A drone's folding arm is drawn shut and held in flight by this hand-operated piece, which turns on an 8 mm pivot on the frame's side. From that pivot, with x along the open arm and y toward its middle, it must pull a 9 mm pin on the arm to x = 20, y = 0 with 3.2 kN in hover and 8.2 kN at peak, and stay shut by itself; the pin is an eccentric, 0.4 mm off an axis at that place, and is turned to set how hard the lever shuts; a sprung 4 mm catch pin drops in at x = 40 from one face, and a sensor beyond its inner edge looks for a 4 by 3 mm magnet at x = 45. It moves in a slot 12.4 mm wide, swings 116° to open, and must suit arms of either hand. Yearly need: 320.

Pulling a pin in and then holding it calls for a cam slot. Its outer wall rises 2 mm over 20 mm, an angle of 5.7°, flat enough for friction to hold it under load. The slot is open toward the arm so that the pin can leave.

That opening makes the lever a hook, and the metal behind the slot both stretches and bends. A belly leaves 21 mm there at 12 mm thickness: 8.2 kN gives 33 MPa of pull and, as a curved beam with the slot end's radius of 4.6 mm inside, 290 MPa of bending, about 325 MPa together. 7075-T6 yields at about 500 MPa and carries this, and the outline is milled from plate.

The grip reaches 135 mm from the pivot and slims to 10 mm. A 4.5 mm hole takes the catch. A sloping groove beside it lifts the catch pin as the lever closes, so one hand is enough; both faces have the groove, so one lever serves both hands. The magnet sits in a blind hole in the inner edge.

The part in build123d (millimetres):

```python
"""Latch lever."""

import math
from collections import namedtuple
from build123d import *

LATCH_V = 52
LATCH_U = 10
PIVOT_HOLE = 8.03
ECCENTRIC_D, ECCENTRICITY, LATCH_PRELOAD = 9, 0.4, 0.03  # the latch pin is turned until the lever shuts hard, and locked by its nut
CATCH_U = 30
CATCH_HOLE = 4.5
LEVER_T, LEVER_HEEL, LEVER_IN, LEVER_BACK, LEVER_TIP, LEVER_SLOT, CAM_RISE = 12, 9, 41, 70, 125, 9.2, 2
LEVER_BELLY = 78  # behind the cam slot, where the latch's pull bends the lever
RAMP_D, RAMP_ANGLE, RAMP_DEPTH, RAMP_X = 12, 28, 4.4, 39  # lifts the catch as the lever shuts
SENSOR_U = 35
MAGNET_D = 4
MAGNET_H = 3
CORE = {3: 2.5, 4: 3.3, 5: 4.2, 6: 5, 8: 6.8}
Y = Vector(0, 1, 0)
Drilled = namedtuple("Drilled", "at way d depth thread", defaults=[0])  # way: out of the mouth; thread: tapped depth


def facing(at, way):
    return Plane(Vector(at), z_dir=way).location


def outline(corners):
    """A face through corners (x, y) or (x, y, radius)."""
    points, arcs = [Vector(c[0], c[1]) for c in corners], []
    for k, (p, corner) in enumerate(zip(points, corners)):
        r = corner[2] if len(corner) > 2 else 0
        a, b = (points[k - 1] - p).normalized(), (points[(k + 1) % len(points)] - p).normalized()
        half = math.radians(a.get_angle(b)) / 2
        arcs.append((p + a * r / math.tan(half), p + (a + b).normalized() * (r / math.sin(half) - r), p + b * r / math.tan(half)) if r else (p,))
    edges = []
    for arc, following in zip(arcs, arcs[1:] + arcs[:1]):
        if len(arc) == 3:
            edges.append(Edge.make_three_point_arc(*arc))
        if (following[0] - arc[-1]).length > 1e-6:
            edges.append(Edge.make_line(arc[-1], following[0]))
    face = Face(Wire(edges))
    return face if face.normal_at().Z > 0 else -face


def drilled(holes):
    """The room that drills and taps leave."""
    tools = []
    for hole in holes:
        down = Plane(Vector(hole.at), z_dir=-Vector(hole.way))
        tools.append(Solid.make_cylinder(hole.d / 2, hole.thread or hole.depth, down))
        if 0 < hole.thread < hole.depth:
            tools.append(Solid.make_cylinder(CORE[hole.d] / 2, hole.depth, down))
    return tools


MAGNET_SEAT = Drilled((LATCH_U + SENSOR_U, LATCH_V - LEVER_IN, 0), Y, MAGNET_D + 0.1, MAGNET_H + 0.2)  # the sensor is on the arm: it answers only if the arm is home and the lever shut
RAMP_WAY = (-Y).rotate(Axis.X, -RAMP_ANGLE)
RAMP_AT = Vector(RAMP_X, LATCH_V - LEVER_IN, LEVER_T / 2 - RAMP_DEPTH + RAMP_D / 2 / math.cos(math.radians(RAMP_ANGLE)))  # on the hollow's axis, over the lever's edge


def lever_blank():
    """Its pivot is the origin. The slot's outer wall is a cam of 5.7 degrees, which draws the arm's pin in until the faces bear, and stays shut under load."""
    cam = math.hypot(2 * LATCH_U, CAM_RISE - ECCENTRICITY) - (LEVER_SLOT - ECCENTRIC_D) / 2 - LATCH_PRELOAD
    seat = math.sqrt(cam**2 - (CAM_RISE + ECCENTRICITY) ** 2)
    inner, back, belly, tip, catch = LATCH_V - LEVER_IN, LATCH_V - LEVER_BACK, LATCH_V - LEVER_BELLY, LEVER_TIP + LATCH_U, CATCH_U + LATCH_U
    with BuildPart() as lever:
        with BuildSketch():
            add(outline([(-LEVER_HEEL, inner, 7), (catch + 12, inner, 10), (catch + 30, 4, 20), (tip, 4, 4), (tip, -6, 4), (catch + 42, -7, 30),
                         (catch, belly, 20), (LEVER_HEEL, belly, 20), (-LEVER_HEEL, back, 2)]))
            for rise in (0, CAM_RISE):
                SlotArc(CenterArc((0, rise), math.hypot(seat, rise + ECCENTRICITY), -math.degrees(math.atan((rise + ECCENTRICITY) / seat)), 66), LEVER_SLOT, mode=Mode.SUBTRACT)
            fillet([v for v in vertices() if abs(v.Y - inner) < 0.01 and 0 < v.X < catch - 5], 1.5)
            Circle(PIVOT_HOLE / 2, mode=Mode.SUBTRACT)
            with Locations((catch, 0)):
                Circle(CATCH_HOLE / 2, mode=Mode.SUBTRACT)
        extrude(amount=LEVER_T / 2, both=True)
    return lever.part


with BuildPart() as lever:
    add(lever_blank())
    with Locations(*[side * facing(RAMP_AT, RAMP_WAY) for side in (Location(), Rot(0, 180, 0) * Pos(-2 * RAMP_X, 0, 0))]):  # a ramp in each face, as the lever serves both hands
        Cylinder(RAMP_D / 2, 3 * RAMP_D, mode=Mode.SUBTRACT)
    add(drilled([MAGNET_SEAT]), mode=Mode.SUBTRACT)

result = lever.part
```
